This is the non-turning half of a small helicopter's swashplate. It tilts up to 15 degrees in any direction and passes the tilt through a bearing to the turning half. The datum is the centre of tilt, on the mast axis.

- Bearing: 12 mm outside, 2.5 mm wide, top face 3 mm below the datum. Its inner ring, up to 9 mm diameter, must run free.
- Two pushrod balls at radius 16.2 mm, level with the datum, at 90 and 180 degrees. Their M1.6 studs hold the ball's centre 2.4 mm off the mounting face.
- At 0 degrees, a 1.5 x 8 mm pin, also level, runs in a fixed slotted post from radius 14.3 to 17.1 mm and stops rotation.
- Turning links sweep out to radius 10.7 mm, and down to 2.5 mm below the datum.
- Below are a collar 8 mm across, up to 7.7 mm below the datum, and a flat frame top at 8.8 mm. On that top, at radius 9.7 mm and at 135 and 315 degrees, stand two screw heads 4 mm across, up to 7.2 mm below the datum.

A stalled servo pushes a ball with 12.6 N. We make 100 a year.

The links turn inside the space where the balls and pin must be held, so the ring becomes a shallow dish with three upturned arms. With balls and pin level with the centre of tilt, tilting hardly moves them sideways.

I turn the section in 6061, then mill away all but a 14 mm ring and three 3.4 mm wide arms. The arms stand from radius 11.4 to 13.8 mm. That is 0.7 mm outside the links and, when level, 0.5 mm inside the post. The dish's floor lies 0.5 mm under the links.

The bearing sits in a 12.03 mm bore, with room for retaining compound, on a 0.6 mm lip. The lip opens to 11 mm and so clears the inner ring.

An arm is weakest at the inner corner below its upright, where it is about 1.05 mm thick. There 12.6 N x 4.4 mm gives some 90 MPa, well below yield. Two arms are tapped M1.6 right through. The third has a blind 1.55 mm hole, 1.6 mm deep, whose floor sets how far the pin stands out.

The model, in build123d:

```python
"""Fixed ring."""

from math import hypot
from build123d import *

SEAT_PLAY = 0.03  # for the retaining compound round a thin bearing in aluminium
LEAD_IN = 0.3
M16 = 1.6
SWASH_BEARING = (8, 12, 2.5)
RING_SHOULDER = -3
RING_BOTTOM = RING_SHOULDER - SWASH_BEARING[2]
FIXED_D, FIXED_BOTTOM, FIXED_LIP_D = 14, -6.1, 11
ARM_IN, ARM_OUT, ARM_TOP, ARM_W, ARM_ROOT_R = 11.4, 13.8, 1.7, 3.4, 2
ARM_KNEES = [(11, -4.8), (ARM_OUT, -2.2)]
ARM_TURNS = (0, 90, 180)  # guide pin, then the two pushrods
GUIDE_PIN_HOLE = 1.55
GUIDE_PIN_IN = 1.6


def turn(angle, z=0):
    return Pos(0, 0, z) * Rot(0, 0, angle)


def radial(angle, r, z=0):
    """A place on a radius, with its z axis pointing outward and its x axis down."""
    return turn(angle, z) * Pos(r, 0, 0) * Rot(0, 90, 0)


def fixed_ring_outline():
    with BuildSketch() as sketch:
        Circle(FIXED_D / 2)
        for angle in ARM_TURNS:
            Rectangle(ARM_OUT, ARM_W, rotation=angle, align=(Align.MIN, Align.CENTER))
        fillet([v for v in sketch.vertices() if abs(hypot(v.X, v.Y) - FIXED_D / 2) < 0.01], ARM_ROOT_R)
    return sketch.sketch


FIXED_SEAT_R = (SWASH_BEARING[1] + SEAT_PLAY) / 2
FIXED_RING_INSIDE = [(ARM_IN, ARM_TOP), (ARM_IN, RING_SHOULDER), (FIXED_SEAT_R + LEAD_IN, RING_SHOULDER), (FIXED_SEAT_R, RING_SHOULDER - LEAD_IN),
                     (FIXED_SEAT_R, RING_BOTTOM), (FIXED_LIP_D / 2, RING_BOTTOM), (FIXED_LIP_D / 2, FIXED_BOTTOM)]
FIXED_RING_OUTSIDE = [(FIXED_D / 2, FIXED_BOTTOM), *ARM_KNEES, (ARM_OUT, ARM_TOP)]

with BuildPart() as ring:
    with BuildSketch(Plane.XZ):
        Polygon(*FIXED_RING_INSIDE, *FIXED_RING_OUTSIDE, align=None)
    revolve()
    extrude(fixed_ring_outline(), ARM_OUT, both=True, mode=Mode.INTERSECT)
    with Locations(radial(ARM_TURNS[0], ARM_OUT)):
        Hole(GUIDE_PIN_HOLE / 2, GUIDE_PIN_IN)
    with Locations(*[radial(angle, ARM_OUT) for angle in ARM_TURNS[1:]]):
        Hole(M16 / 2, ARM_OUT - ARM_IN + 1)

result = ring.part
```
